The crown of a C-frame press needs an outer stiffener on its left side plate, where the crankshaft's housing sits. Measure y back from the load axis and z up from the floor.

The housing has a 390 spigot at y 0, z 2,495, a 470 flange and eight M16 screws on a 430 circle. In the blow it pushes up with 735 kN, shared between this part and the 80 mm of plate behind it. Eight M20 gib screws, threaded in the side plate, come out at y -80 and 110, z 1,567, 1,733, 1,899 and 2,065; their lock nuts need a seat here. The knockout bridge is held by an M12 screw from the front at z 1,680, where the gibs' front lies at y -128. A brake anchor boss, 70 across, stands at y -142, z 2,751, and a guard stay takes an M12 bolt at y 284, z 2,733.

The throat's doubler, also 25 thick, lies on the same face of the side plate from y 205 back, up to z 1,740. Keep above z 1,500, clear of the dies. We build 40 a year.

This is a 25 mm plate of S235, flame-cut and welded to the side plate. The flange's seat takes 3 mm of it. With the 80 mm behind, the housing bears on 102 mm, so the cheek's share is 735 x 22/102 = 159 kN, and the bore sees 735 kN / (390 x 102) = 18 MPa.

The crown part runs from y -274 to 330 and up to z 2,797, which leaves at least 79 mm of steel round the bore. A narrower skirt, y -128 to 205, goes down to z 1,511 and gives the gib screws' nuts their seat. The screws pass it in 22 mm clearance holes, so only the side plate's threads guide them.

The bore carries stock until the frame is welded and relieved, and is then bored in line with the plates behind. A seat 480 across is faced 3 deep in the same set-up, so the flange sits square to the bore. That leaves 22 mm for the M16 threads. The bridge's M12 thread enters the front edge at mid-thickness.

The model, in FreeCAD:

```python
"""Left cheek, lying flat: x is the brief's y, y is its z, and z = 0 is the outer face."""

import math
import FreeCAD as App
import Part
from FreeCAD import Vector

PITCH = {4: 0.7, 5: 0.8, 6: 1, 8: 1.25, 10: 1.5, 12: 1.75, 16: 2, 20: 2.5, 24: 3}
CLEAR = {3: 3.4, 4: 4.5, 5: 5.5, 6: 6.6, 8: 9, 10: 11, 12: 13.5, 16: 17.5, 20: 22, 24: 26}
EDGE_BREAK = 0.3  # of edges that a hand meets; on plate and sheet it is ground by hand before painting


def polar(r, angle, centre=(0, 0)):
    return centre[0] + r * math.cos(math.radians(angle)), centre[1] + r * math.sin(math.radians(angle))


def bolt_circle(d, count, start=0):
    return [polar(d / 2, start + k * 360 / count) for k in range(count)]


WALL_T = 25
FRAME_TOP = 2797
CHEEK_FRONT, CHEEK_LOW = -274, 2199
GIB_Y, GIB_LOW, GIB_L = 128, 1511, 610
GIB_TOP = GIB_LOW + GIB_L
HAUNCH_Y = 205
SEAT_SUNK, SEAT_ROOM = 3, 10  # the depth of the housing's seat, and how much wider than the flange it is
CROWN_BACK, CROWN_KNEE = 330, 2280
CRANK_Z = 2495
HOUSING_D = 390
HOUSING_FLANGE = 470
HOUSING_SCREWS = bolt_circle(430, 8, 22.5)
GIB_ZS = [GIB_LOW + 56 + k * 166 for k in range(4)]
SIDE_SCREWS = [(y, z) for y in (-80, 110) for z in GIB_ZS]
BRIDGE_Z = 1680
BRIDGE_THREAD = 26
MODULE = 10
GEAR_TEETH = 129
PINION_TEETH = 19
GEAR_CENTRES, BACK_DROP = MODULE * (GEAR_TEETH + PINION_TEETH) / 2, 210
MESH_ANGLE = -math.degrees(math.asin(BACK_DROP / GEAR_CENTRES))
BACK = polar(GEAR_CENTRES, MESH_ANGLE, (0, CRANK_Z))
MOTOR_Y = 675
MOTOR_BASE = 3185
MOTOR_H = 160
MOTOR_Z = MOTOR_BASE + MOTOR_H
BELT_LEAN = math.degrees(math.atan2(BACK[0] - MOTOR_Y, MOTOR_Z - BACK[1]))
SHEET = 2
BELT_GUARD = (620, 123, 1135)
STAY_T = 10
STAY_BOLT = 42
HIGH_STAY_RISE = 235


def slab(points, z0, z1):
    """A polygon, extruded from z0 to z1."""
    corners = [Vector(u, v, z0) for u, v in points]
    face = Part.Face(Part.makePolygon(corners + corners[:1]))
    return face.extrude(Vector(0, 0, z1 - z0))


def disc(d, z0, z1, centre=(0, 0)):
    return Part.makeCylinder(d / 2, z1 - z0, Vector(centre[0], centre[1], z0))


def break_edges(plate):
    """All round both faces of a cut plate."""
    edges = [e for e in plate.Edges if abs(e.CenterOfMass.z - WALL_T / 2) > WALL_T / 4]
    return plate.makeChamfer(EDGE_BREAK, edges)


def tap(place, way, d, depth):
    """A blind thread, drilled three pitches deeper."""
    return [
        Part.makeCylinder(d / 2, depth, place, way),
        Part.makeCylinder((d - PITCH[d]) / 2, depth + 3 * PITCH[d], place, way),
    ]


def flank_angle(big, small, apart):
    return math.degrees(math.asin((big - small) / apart))


NOSE = [(CHEEK_FRONT, FRAME_TOP), (CHEEK_FRONT, CHEEK_LOW), (-GIB_Y, GIB_TOP)]
BELT_FLANK = flank_angle(*BELT_GUARD)
BELT_STAY_R = BELT_GUARD[0] - SHEET - STAY_T / 2
HIGH_STAY_BOLT = Vector(BACK[0], BACK[1], 0) + App.Rotation(Vector(0, 0, 1), BELT_LEAN - BELT_FLANK).multVec(
    Vector(STAY_BOLT - BELT_STAY_R, HIGH_STAY_RISE, 0)
)

skirt = [(-GIB_Y, GIB_LOW), (HAUNCH_Y, GIB_LOW)]
plate = slab([(HAUNCH_Y, GIB_TOP), (CROWN_BACK, CROWN_KNEE), (CROWN_BACK, FRAME_TOP), *NOSE, *skirt], 0, WALL_T)
plate = plate.cut(disc(HOUSING_D, -1, WALL_T + 1, (0, CRANK_Z)))
plate = break_edges(plate)

holes = [disc(CLEAR[20], -1, WALL_T + 1, p) for p in SIDE_SCREWS]
holes += [disc(16, -1, WALL_T + 1, (u, CRANK_Z + v)) for u, v in HOUSING_SCREWS]
holes.append(disc(12, -1, WALL_T + 1, (HIGH_STAY_BOLT.x, HIGH_STAY_BOLT.y)))
seat = disc(HOUSING_FLANGE + SEAT_ROOM, -1, SEAT_SUNK, (0, CRANK_Z))
plate = plate.cut(seat).cut(holes)
for thread in tap(Vector(-GIB_Y, BRIDGE_Z, WALL_T / 2), Vector(1, 0, 0), 12, BRIDGE_THREAD):
    plate = plate.cut(thread)

result = plate.removeSplitter()
Part.show(result)
```
